- Job: carries the cabinet floor of a 600 kg machine, and the inner posts that prop its table.
- Spans left to right between two side members of a welded steel frame. Their facing sides are 653.8 mm apart and 38.1 mm high.
- The floor, a 4.76 mm steel sheet, lies on the tops of the side members. Nothing may hang below their undersides.
- Two posts stand on the floor above each bearer, centred 56.9 mm from its ends. At one position they are 38.1 mm square; at the other 38.1 mm wide and 76.2 mm front to back.
- Worst load: half the machine on one bearer, about 1,500 N a post.
- Indoors, dry; the frame is coated as a whole.
- 200 a year, all alike.

The bearer has to put 1,500 N a post into the side members within a height of 38.1 mm. I use steel tube 76.2 wide and 38.1 high with a 6.35 wall, laid flat. Its width carries the whole foot of the deeper post, so the floor sheet is not bent between post and bearer.

The posts stand close to the ends, so the moment is small: 1,500 N x 57 mm = 86 N m. With a section modulus of 13,900 mm³ that is 6 MPa. The width is chosen for support, not strength.

The tube is sawn square to 653.8 mm and welded between the side members. The saw edges are broken by 0.3 mm. Welding closes both ends, so a 3.5 mm hole at mid-length lets hot air out; it faces down, away from the floor. One length serves both positions.

The model, in CadQuery:

```python
"""Floor bearer. It lies along z, from its left end to its right; +y is down in the frame."""

import cadquery as cq

SHEET_BREAK = 0.3
CAB_W = 730
TUBE = 38.1
DEEP_TUBE = 76.2
TUBE_WALL = 6.35
TUBE_R = 3
VENT = 3.5
FRONT_OPENING = CAB_W - 2 * TUBE


def break_ends(body, axis, size):
    """Chamfers the sawn ends of a section; size 0 leaves it as cut."""
    return body.faces(axis).edges().chamfer(size) if size else body


edge = SHEET_BREAK
length = FRONT_OPENING
h = TUBE
w = DEEP_TUBE

part = (
    cq.Workplane("XY")
    .rect(w, h)
    .extrude(length)
    .edges("|Z")
    .fillet(TUBE_R)
    .faces(">Z")
    .workplane()
    .rect(w - 2 * TUBE_WALL, h - 2 * TUBE_WALL)
    .cutThruAll()
)
part = break_ends(part, "|Z", edge)

vent = (
    cq.Workplane("XZ", origin=(0, h / 2, length / 2))
    .circle(VENT / 2)
    .extrude(TUBE_WALL)
)

result = part.cut(vent)
```
